Main beam of a robot's forearm; it also houses electronics.

Datum: elbow axis, inner face z 0, x toward the wrist.

- Elbow shaft: 25 mm, 8 × 7 × 32 mm key, ends at z 32 under a 28 × 4 mm washer. Peak 120 N m.
- Covers on z 38: M4 at x 0, 96, 192, 288, y ±34; M3 at x 385, 424, y ±37.75. They meet over a bar 12 × 74 × 4.8 mm at x 398.
- Wrist housing, 82 × 38 mm, butts at x 467. Its tongue (from x 428, y −27.5 to 1) takes M4 at x 435, 458, y −22, −5. Its 22 mm gearmotor reaches back to x 362 at y 23.
- Boards 84 × 44 mm, holes 76 × 36 mm, at z 8: (156, 0), (243, 0), (376, −12).
- Detector clamp: M5, x 83, 101, y ±11. Tool plate: M3, x 301, 373, y ±37.75.
- Leads of 8 and 7 mm through the floor at (270, 27), (304, 25).

Rain. Twenty yearly.

The beam must be arm and enclosure at once, so I mill it from solid 6061-T6 as an open trough, 82 mm wide and 38 mm high to run flush into the wrist housing. The floor is 4 mm and the side walls are 5 to 6.5 mm.

Round the elbow shaft the metal stays solid for the full 32 mm of the key. At 120 N m the key presses with 120 / 0.0125 = 9.6 kN on 3 × 32 mm, or 100 MPa, which 6061-T6 bears. A 33 mm recess above takes the washer below the cover.

The bays are parted by ribs where the cover's M4 and the clamp's M5 screws need thread. Between x 170 and 310 the ribs are cut back to y ±27, so leads pass from board to board.

Each lead's hole keeps 3 mm of floor for its grommet. Four 2.5 mm weep holes, one in each bay, let out water that gets past the covers. Holes in the first and last bays alone would not drain the two between: with the +y side down, their ribs would hold back water up to 9 mm deep, from y 27 to 36. The holes there, at (184, 32) and (280, 32), reach to y 33.25 and leave under 3 mm.

CAD program (build123d, mm):

```python
"""Forearm beam. Its inner face, z 0 in the brief, lies at z 65 here."""

import math
from typing import NamedTuple
from build123d import *

STANDOFF = 8
JOINT_HOLES = (76, 36)
ELBOW_END = 25
BEAM_R, BEAM_Z, BEAM_FLOOR, BEAM_BAY = 41, (65, 103), 4, 34.5
BEAM_COVER_T = 3.04
BEAM_END = 467
COVER_SEAM = 398
BEAM_TOP = BEAM_Z[1] + BEAM_COVER_T
BAR_W = 12
BAR_Y = 37
BAR_T = 4.76
WEEP_D = 2.5
WRIST_LEAD_D = 7
TOOL_MOUNT_X, TOOL_BASE_T = 337, 9.53
POLE_Z = 184
KEYS = {6: (2, 1.2, 1), 8: (2, 1.2, 1), 12: (4, 2.5, 1.8), 14: (5, 3, 2.3), 17: (5, 3, 2.3), 20: (6, 3.5, 2.8), 22: (6, 3.5, 2.8), 25: (8, 4, 3.3)}  # DIN 6885: width, shaft depth, hub depth
PITCH = {3: 0.5, 4: 0.7, 5: 0.8, 6: 1, 8: 1.25}
CLEAR = {3: 3.4, 4: 4.5, 5: 5.5, 6: 6.6, 8: 9}
CAP_HEAD = {3: 5.5, 4: 7, 5: 8.5, 6: 10}
LEAD_IN = 0.5
CUT = Mode.SUBTRACT
DOWN = (Align.CENTER, Align.CENTER, Align.MAX)


def grid(ps, qs):
    return [(p, q) for p in ps for q in qs]


def corners(size, at=(0, 0)):
    return grid((at[0] - size[0] / 2, at[0] + size[0] / 2), (at[1] - size[1] / 2, at[1] + size[1] / 2))


def both(a):
    return -a, a


def point(along, level, at):
    """A point from its level along an axis and its two other coordinates, in their order."""
    return {"x": (level, *at), "y": (at[0], level, at[1]), "z": (*at, level)}[along]


def sketch_plane(along, span):
    return {"x": Plane.YZ.offset(min(span)), "y": Plane.XZ.offset(-max(span)), "z": Plane.XY.offset(min(span))}[along]


def facing(out, level, at=(0, 0)):
    """A frame on a face; its z points the way out: "+x", "-z" and so on."""
    return Plane(point(out[1], level, at), x_dir=point(out[1], 0, (1, 0)), z_dir=point(out[1], int(out[0] + "1"), (0, 0))).location


def outline(points, r=0):
    """A closed polygon as a face; a third number rounds that corner."""
    ends = []
    for a, b, c in zip(points[-1:] + points[:-1], points, points[1:] + points[:1]):
        radius, corner = b[2] if len(b) > 2 else r, Vector(*b[:2])
        back, on = (Vector(*a[:2]) - corner).normalized(), (Vector(*c[:2]) - corner).normalized()
        half = math.radians(back.get_angle(on)) / 2
        run = radius / math.tan(half)
        ends.append((corner + back * run, corner + (back + on).normalized() * (radius / math.sin(half) - radius), corner + on * run))
    edges = []
    for (start, middle, end), following in zip(ends, ends[1:] + ends[:1]):
        if (end - start).length > 1e-6:
            edges.append(Edge.make_three_point_arc(start, middle, end))
        if (following[0] - end).length > 1e-6:
            edges.append(Edge.make_line(end, following[0]))
    face = Face(Wire(edges))
    return face if face.normal_at().Z > 0 else -face


def prism(points, span, along="z", r=0, mode=Mode.ADD):
    with BuildSketch(sketch_plane(along, span)) as sketch:
        add(outline(points, r))
    extrude(sketch.sketch, amount=abs(span[1] - span[0]), mode=mode)


def slab(x, y, z, r=0, along="z", mode=Mode.ADD):
    """A box between limits, its edges along one axis rounded."""
    span, (p0, p1), (q0, q1) = {"x": (x, y, z), "y": (y, x, z), "z": (z, x, y)}[along]
    prism([(p0, q0), (p1, q0), (p1, q1), (p0, q1)], span, along, r, mode)


def rod(d, span, *at, along="z", mode=Mode.ADD):
    with BuildSketch(sketch_plane(along, span)) as sketch:
        with Locations(*(at or [(0, 0)])):
            Circle(d / 2)
    extrude(sketch.sketch, amount=abs(span[1] - span[0]), mode=mode)


def hole(d, span, *at, along="z"):
    rod(d, span, *at, along=along, mode=CUT)


def seat(d, mouth, floor, *at, along="z"):
    """A fitting bore with its lead-in."""
    with Locations(*[facing(("+" if mouth > floor else "-") + along, mouth, p) for p in at or [(0, 0)]]):
        Cylinder(d / 2, abs(mouth - floor), align=DOWN, mode=CUT)
        Cone(d / 2 - LEAD_IN, d / 2 + LEAD_IN, 2 * LEAD_IN, align=DOWN, mode=CUT)


def keyway(d, span, x=0):
    width, _, depth = KEYS[d]
    slab((x, x + d / 2 + depth), both(width / 2), span, mode=CUT)


ANAEROBIC = "thread lock"


class Screws(NamedTuple):
    """A pattern of like screws. places: on the face under the heads; grip: from there to the tapped face; sink: counterbore."""
    head: str
    d: int
    length: int
    places: tuple
    grip: float
    sink: float = 0
    grade: str = ""
    lock: str = ANAEROBIC

    def at(self, *frames):
        return self._replace(places=tuple(f * p for f in frames for p in self.places))

    def __add__(self, other):
        return self._replace(places=self.places + other.places)

    @property
    def reach(self):
        return self.length + self.sink - self.grip


def screws(head, d, length, out, face, points, grip, sink=0, grade="", lock=ANAEROBIC):
    return Screws(head, d, length, tuple(facing(out, face, p) for p in points), grip, sink, grade, lock)


def clearance(*patterns):
    for s in patterns:
        with Locations(*s.places):
            Cylinder(CLEAR[s.d] / 2, s.grip, align=DOWN, mode=CUT)
            if s.head == "Countersunk":
                Cone(s.d / 2, 1.12 * s.d, 0.62 * s.d, align=DOWN, mode=CUT)
            elif s.sink:
                Cylinder(CAP_HEAD[s.d] / 2 + 0.25, s.sink, align=DOWN, mode=CUT)


def thread_depth(s):
    return math.ceil(s.reach + 1.5 * PITCH[s.d])


def tapped(*patterns, through=0):
    """Threads at their major diameter, and the tap drill's hole below them; through: the wall that they pass."""
    for s in patterns:
        with Locations(*[p * Pos(0, 0, -s.grip) for p in s.places]):
            Cylinder(s.d / 2, through or thread_depth(s), align=DOWN, mode=CUT)
            if not through:
                Cylinder(round(s.d - PITCH[s.d] + 0.01, 1) / 2, thread_depth(s) + 2 * PITCH[s.d], align=DOWN, mode=CUT)


BEAM_BOARDS = [facing("+z", BEAM_Z[0] + STANDOFF, at) for at in ((156, 0), (243, 0), (376, -12))]
HUB_TOP = BEAM_Z[1] - 6
BEAM_COVER_SCREWS = screws("Cap", 4, 12, "+z", BEAM_TOP, grid((0, 96, 192, 288), both(34)), BEAM_COVER_T)
WALL_Y = (BEAM_R + BEAM_BAY) / 2
WRIST_COVER_SCREWS = screws("Cap", 3, 10, "+z", BEAM_TOP, grid((424,), both(WALL_Y)) + grid((504,), both(36)), BEAM_COVER_T)
SEAM_SCREWS = screws("Cap", 3, 10, "+z", BEAM_TOP, grid((385,), both(WALL_Y)), BEAM_COVER_T)
WRIST_CASE_SCREWS = screws("Countersunk", 4, 16, "-z", BEAM_Z[0], grid((435, 458), (-22, -5)), BEAM_FLOOR)
TOOL_BASE_SCREWS = screws("Cap", 3, 16, "+z", BEAM_TOP + TOOL_BASE_T, corners((72, 2 * WALL_Y), (TOOL_MOUNT_X, 0)), TOOL_BASE_T + BEAM_COVER_T, 3.2)
CLAMP_WINDOW = (BEAM_TOP + 21, POLE_Z - 23)
CLAMP_BASE_SCREWS = screws("Cap", 5, 35, "+z", POLE_Z, grid((83, 101), both(11)), POLE_Z - BEAM_Z[1], POLE_Z - CLAMP_WINDOW[0])
GROMMET_ROOM = 17
BEAM_LEADS = ((270, 27), (304, 25))
GROMMETS = {"Grommet": (12, 8), "Medium grommet": (10, WRIST_LEAD_D), "Small grommet": (6, 4)}  # hole, bore: each grips a lead of its own size


def grommet_hole(piece, at, span):
    """Leaves a wall of 3 at the span's end."""
    hole(GROMMETS[piece][0], span, at)
    hole(GROMMET_ROOM, (span[0], span[1] - math.copysign(3, span[1] - span[0])), at)


def round_ended(r, end):
    return [(-r, -r, r), (end, -r), (end, r), (-r, r, r)]


BEAM_STANDOFFS = [frame * Pos(*at, -STANDOFF) for frame in BEAM_BOARDS for at in corners(JOINT_HOLES)]


def seam_bar(play=0, mode=Mode.ADD):
    slab((COVER_SEAM - BAR_W / 2 - play, COVER_SEAM + BAR_W / 2 + play), both(BAR_Y + play), (BEAM_Z[1] - BAR_T, BEAM_Z[1]), 3 + play, mode=mode)


bay = (BEAM_Z[0] + BEAM_FLOOR, BEAM_Z[1])
with BuildPart() as beam:
    prism(round_ended(BEAM_R, BEAM_END), BEAM_Z)
    for x in ((22, 78), (112, 187), (197, 283)):
        slab(x, both(BEAM_R - 5), bay, 7, mode=CUT)
    slab((170, 310), both(27), bay, mode=CUT)
    slab((293, BEAM_END + 8), both(BEAM_BAY), bay, 7, mode=CUT)
    seat(33, BEAM_Z[1], HUB_TOP)
    hole(ELBOW_END, BEAM_Z)
    keyway(ELBOW_END, (BEAM_Z[0], HUB_TOP))
    seam_bar(0.1, CUT)
    for piece, at in zip(GROMMETS, BEAM_LEADS):
        grommet_hole(piece, at, BEAM_Z[::-1])
    hole(WEEP_D, (BEAM_Z[0], bay[0]), (73, 31), (184, 32), (280, 32), (BEAM_END - 6, 32))  # each bay drains at its +y corner toward the wrist
    hole(4.2, (BEAM_Z[0], bay[0]), *[tuple(place.position)[:2] for place in BEAM_STANDOFFS])  # clinch standoffs
    clearance(WRIST_CASE_SCREWS)
    tapped(BEAM_COVER_SCREWS, SEAM_SCREWS, WRIST_COVER_SCREWS, TOOL_BASE_SCREWS, CLAMP_BASE_SCREWS)

result = beam.part
```
